The last 0.5 mm sheet of a servo motor's stator stack guides the flux of twelve coils and gives the stack a flat rear face, which is clamped against a housing. From the shaft's axis, a ten-pole rotor runs in a 25 mm bore, the coils fill the slots between radius 13.85 and 17.5, M3 tie screws pass on a 31 mm square, a 2.5 mm dowel passes at (18.6, 12.4), and 1.4 mm insulator pegs enter at radius 19.5 (60 and 240°, or mirrored). The sheet ahead presses eight pegs, 1.22 mm across and 0.25 high, into this one at (19.3, 0), (12.4, 18.6) and their quarter turns, and the stack, within a 42 mm square, must part cleanly from the next one in the die; 12,000 a year.

Eight 1.2 mm holes are pierced right through where the pegs press in. The pegs are 0.25 mm high in a 0.5 mm sheet, so they end below the rear face: the stack lies flat, and nothing locks it to the next one.

Stamping in a progressive die suits 0.5 mm M400-50A. Twelve teeth, 2.8 mm wide, end in 4.8 mm shoes that hold the slot liners. Behind a tooth the yoke is 2.9 mm deep, 2.3 at the small marking notch, and 1.7 where an interlock's hole is taken off. Each side of the yoke carries half a tooth's flux, for which 1.4 mm would match the tooth.

Tie holes are 3.4 mm and the dowel's holes 2.7. Dowel and peg holes repeat every quarter turn, so the sheet fits in any of four positions. The bore is honed to 25 mm in the finished stack.

The model, in CadQuery:

```python
"""End lamination. The rearmost sheet is pierced at the interlocks, so that the stack ends flat and parts from the next."""

from math import cos, radians, sin, sqrt
import cadquery as cq

HOLE_PITCH = 31  # NEMA 17: four M3 on a square
TIE_HOLES = [(i * HOLE_PITCH / 2, j * HOLE_PITCH / 2) for i, j in ((1, 1), (-1, 1), (-1, -1), (1, -1))]
SHEET = 0.5
STACK_HALF, STACK_CORNER_D = 21, 50
MARK_AT, MARK_W, MARK_DEPTH = 3, 1.2, 0.6  # the notch that shows how each lamination lies
BORE_D, TEETH = 25, 12
TOOTH_W, SHOE_W, SHOE_AT, SLOT_FLOOR = 2.8, 4.8, 13.2, 18.1
SLOT_FLOOR_R, TIE_HOLE_D = 10, 3.4
LOCK_D = 1.2
LOCK_AT = [(19.3, 0), (12.4, 18.6)]
STATOR_DOWEL, STATOR_DOWEL_HOLE_D = (18.6, 12.4), 2.7  # it sets the stator's angle in the housing
PEG_R = 19.5
PEG_HOLE_D = 1.6
PEG_ANGLES = (60, 240)


def polar(r, angle):
    return r * cos(radians(angle)), r * sin(radians(angle))


def turned(x, y, angle):
    c, s = polar(1, angle)
    return x * c - y * s, x * s + y * c


PEG_HOLES = [polar(PEG_R, way * PEG_ANGLES[0] + 90 * k) for way in (1, -1) for k in range(4)]
STATOR_DOWEL_HOLES = [turned(*STATOR_DOWEL, 90 * k) for k in range(4)]
LOCKS = [turned(x, y, 90 * k) for x, y in LOCK_AT for k in range(4)]


def rounded(corners):
    """A sheet through corners (x, y, radius)."""
    face = cq.Sketch().polygon([c[:2] for c in corners + corners[:1]])
    for x, y, radius in corners:
        face = face.vertices(cq.selectors.NearestToPointSelector((x, y, 0))).fillet(radius).reset()
    return cq.Workplane("XY").placeSketch(face).extrude(SHEET)


def lamination_corners():
    r = STACK_CORNER_D / 2
    flat = sqrt(r * r - STACK_HALF ** 2)
    crown = r * r * sqrt(2) / (STACK_HALF + flat)
    quarter = [(STACK_HALF, flat, 3), (*polar(crown, 45), 20), (flat, STACK_HALF, 3)]
    return [(*turned(x, y, a), radius) for a in (0, 90, 180, 270) for x, y, radius in quarter]


def mark_corners():
    x, y = MARK_DEPTH - STACK_HALF, MARK_AT
    return [(x, y - MARK_W / 2, 0.25), (x, y + MARK_W / 2, 0.25), (x - 1.5, y + MARK_W / 2, 0.25), (x - 1.5, y - MARK_W / 2, 0.25)]


def slot_side():
    """Shoe, flank and floor of a slot beside the tooth on the x axis."""
    return [(SHOE_AT, SHOE_W / 2), (SHOE_AT, TOOTH_W / 2), (SLOT_FLOOR, TOOTH_W / 2)]


def both_sides(side):
    """A slot's corners, from one tooth over the middle of its floor to the next tooth."""
    pitch = 360 / TEETH
    middle = polar(SLOT_FLOOR / cos(radians(pitch / 2)), pitch / 2)
    return side + [middle] + [turned(x, -y, pitch) for x, y in reversed(side)]


def slot_corners():
    mouth = BORE_D / 2 - 1.2
    corners = both_sides([(mouth, SHOE_W / 2), *slot_side()])
    return [(x, y, SLOT_FLOOR_R if k == len(corners) // 2 else 0.25) for k, (x, y) in enumerate(corners)]


lamination = rounded(lamination_corners()).cut(rounded(mark_corners()))

slot = rounded(slot_corners())
for k in range(TEETH):
    lamination = lamination.cut(slot.rotate((0, 0, 0), (0, 0, 1), k * 360 / TEETH))

# The bore is punched 0.05 small and honed in the finished stack; it is drawn at its honed size
for diameter, places in (
    (BORE_D, [(0, 0)]),
    (TIE_HOLE_D, TIE_HOLES),
    (PEG_HOLE_D, PEG_HOLES),
    (STATOR_DOWEL_HOLE_D, STATOR_DOWEL_HOLES),
    (LOCK_D, LOCKS),
):
    lamination = lamination.pushPoints(places).circle(diameter / 2).cutBlind(SHEET)

result = lamination
```
